One shaft drives both rotors of a small oil-sealed vacuum pump at 1,400 rpm, with up to 0.45 N m from its coupling; 4,000 are made a year. With z = 0 at the motor-side face of the pump stack and z positive toward the motor, it runs in 10 mm iron bores from -7 to 0, from -22 to -16 and, blind, from -42.5 to -36; it carries rotors of 9.98 mm bore centred at -11.5 and -29, each with a 3 x 3 x 8 key whose top stands 6.2 mm from the axis and a 2.5 mm vane spring that crosses the shaft square to the key. A 10 mm lip seal sits from z = 3 to 10 and is pushed over from the motor end, a coupling hub of 6 mm bore with an M3 set screw covers 13.5 to 20.5, and atmosphere pushes the shaft away from the motor with 8 N.

Three bearings and a seal lip rub on this shaft, so it is turned from 42CrMo4, hardened and ground. One diameter, 9.97 mm, serves them all: it has 0.03 mm of play in the bearings and 0.01 mm in the rotors, which can still float to their place between the plates.

The coupling end drops to 5.98 mm, with a flat 2.5 mm from the axis for the set screw. It is the weakest section in torsion. A 5.49 mm circle fits inside it, and even that alone would see 16 x 450 / (π x 5.49³) = 14 MPa. A cone down to 8 mm leads the seal's lip on without cutting it.

A groove just behind the stack takes a 1 mm clip, which holds the 8 N of atmosphere. At the other end the shaft stops 0.6 mm short of the blind bore's bottom.

Each rotor station has a keyway with its floor 3.2 mm from the axis, and a 2.8 mm cross hole that lets the vane spring slide freely. Set at right angles, the two leave 1.8 mm of steel between them.

The model, in build123d:

```python
"""Pump shaft."""

from build123d import *

UP = (Align.CENTER, Align.CENTER, Align.MIN)
CUT = Mode.SUBTRACT
PLATE_T = 7
CENTRE_T = 6
END_T = 9
END_BORE = 6.5
STAGES = (14, 9)
CENTRE_AT = -PLATE_T - STAGES[1] - CENTRE_T
STAGE_AT = (CENTRE_AT - STAGES[0] / 2, -PLATE_T - STAGES[1] / 2)
STACK_L = PLATE_T + CENTRE_T + END_T + sum(STAGES)
JOURNAL, SHAFT_PLAY, CLIP_GROOVE, CLIP_T, CLIP_W = 10, 0.03, 8, 1, 1.05
CROSS_HOLE = 2.8
KEY_W = 3
KEY_L = 8
KEY_SINK = 1.8
COUPLING_AT = 13.5
COUPLING_HUB = 7
COUPLING_BORE = 6
STUB_D, STUB_FLAT = COUPLING_BORE - 0.02, 2.5


def turned(profile):
    """A solid of revolution about Z through (r, z) points."""
    with BuildPart() as body:
        with BuildSketch(Plane.XZ):
            Polygon(*profile, align=None)
        revolve(axis=Axis.Z)
    return body.part


def ring(outer, inner, height):
    return turned([(inner / 2, 0), (outer / 2, 0), (outer / 2, height), (inner / 2, height)])


def top_of(x, y, z):
    """A place that faces +Y, square to the shaft."""
    return Location((x, y, z), (-90, 0, 0))


CLIP_AT = 0.1  # the atmosphere presses the clip on the inner plate; the coupling stops the shaft the other way
SHAFT_ENDS = (END_T - END_BORE - STACK_L + 0.6, COUPLING_AT + COUPLING_HUB)
PUMP_SHAFT = [((JOURNAL - SHAFT_PLAY) / 2 - 0.5, SHAFT_ENDS[0]), ((JOURNAL - SHAFT_PLAY) / 2, SHAFT_ENDS[0] + 0.5),
              ((JOURNAL - SHAFT_PLAY) / 2, COUPLING_AT - 2.5), (JOURNAL / 2 - 1, COUPLING_AT),  # lead-in for the seal's lip
              (STUB_D / 2, COUPLING_AT), (STUB_D / 2, SHAFT_ENDS[1] - 0.4), (STUB_D / 2 - 0.4, SHAFT_ENDS[1])]

with BuildPart() as shaft:
    add(turned([(0, SHAFT_ENDS[0]), *PUMP_SHAFT, (0, SHAFT_ENDS[1])]))
    with Locations((0, 0, CLIP_AT + (CLIP_T - CLIP_W) / 2)):
        add(ring(JOURNAL, CLIP_GROOVE, CLIP_W), mode=CUT)
    with Locations((0, STUB_FLAT + 2, COUPLING_AT + 1)):
        Box(STUB_D, 4, COUPLING_HUB, align=UP, mode=CUT)
    for z in STAGE_AT:
        with BuildSketch(top_of(0, JOURNAL / 2 - KEY_SINK, z)):
            SlotOverall(KEY_L, KEY_W, rotation=90)
        extrude(amount=KEY_W, mode=CUT)
        with Locations((0, 0, z)):
            Cylinder(CROSS_HOLE / 2, 2 * JOURNAL, rotation=(0, 90, 0), mode=CUT)

result = shaft.part
```
